Seven places in a benchtop centrifuge need an eye whose axis lies 17 mm from a flat steel face: a pair at each end of the lid's gas spring, one at each of two lid hinges, and one that guides a release cord. The first six take a 7.95 mm pin; each pair straddles a spring eye 6 mm thick and 17 mm across, and each hinge eye turns 55° in an 8 mm gap, with the frame's rear wall 17 mm from the pin's axis, while the cord's snap-in bush is 8.2 mm across and made for 6 mm plate. The spring pushes with up to 430 N, of which one hinge eye may have to carry about 350 N, and at 3,000 machines a year we need 21,000 eyes for indoor use.

One shape can serve all seven places, because the axis height is the same and one hole size suits both pin and bush. It is laser cut from S235 plate, tumbled to remove burrs, and welded on by its foot. The outline is symmetrical and flat, so it can't be fitted the wrong way round.

The thickness is 6 mm: the cord's bush needs it, and it leaves 1 mm each side in the hinge's 8 mm gap. The 8.2 mm hole gives the pin 0.25 mm of play.

The foot is 22 mm wide. Even if the spring's whole force acted sideways at the pin, the foot would see 430 × 17 / (6 × 22² / 6) ≈ 15 MPa, far below the steel's yield of 235 MPa. The head narrows to 20 mm and is rounded, so as the lid turns it stays more than 6 mm from the rear wall.

The part in build123d (millimetres):

```python
"""Lug."""

from build123d import *

ADD = Mode.ADD
LUG_H = 17
LUG_T = 6
PIN_D = 8


def outline(points):
    """A face through corners (x, y) or (x, y, radius)."""
    face = Face(Wire.make_polygon([p[:2] for p in points]))
    face = face if face.normal_at().Z > 0 else Face(Wire.make_polygon([p[:2] for p in points[::-1]]))
    for x, y, radius in (p for p in points if len(p) > 2):
        face = face.fillet_2d(radius, [face.vertices().sort_by_distance((x, y, 0))[0]])
    return face


def flipped(points):
    return [(-x, *rest) for x, *rest in points[::-1]]


def mirrored(points):
    return outline(points + flipped(points))


def pad(face, plane, start, end, mode=ADD, taper=0):
    """Extrudes a face of the plane from start to end along its normal."""
    face = plane.offset(start) * face
    return extrude(face if end > start else -face, abs(end - start), taper=taper, mode=mode)


with BuildPart() as lug:
    pad(mirrored([(11, -LUG_H), (10, 10, 9.5)]), Plane.XY, -LUG_T / 2, LUG_T / 2)
    Hole(PIN_D / 2 + 0.1)

result = lug.part
```
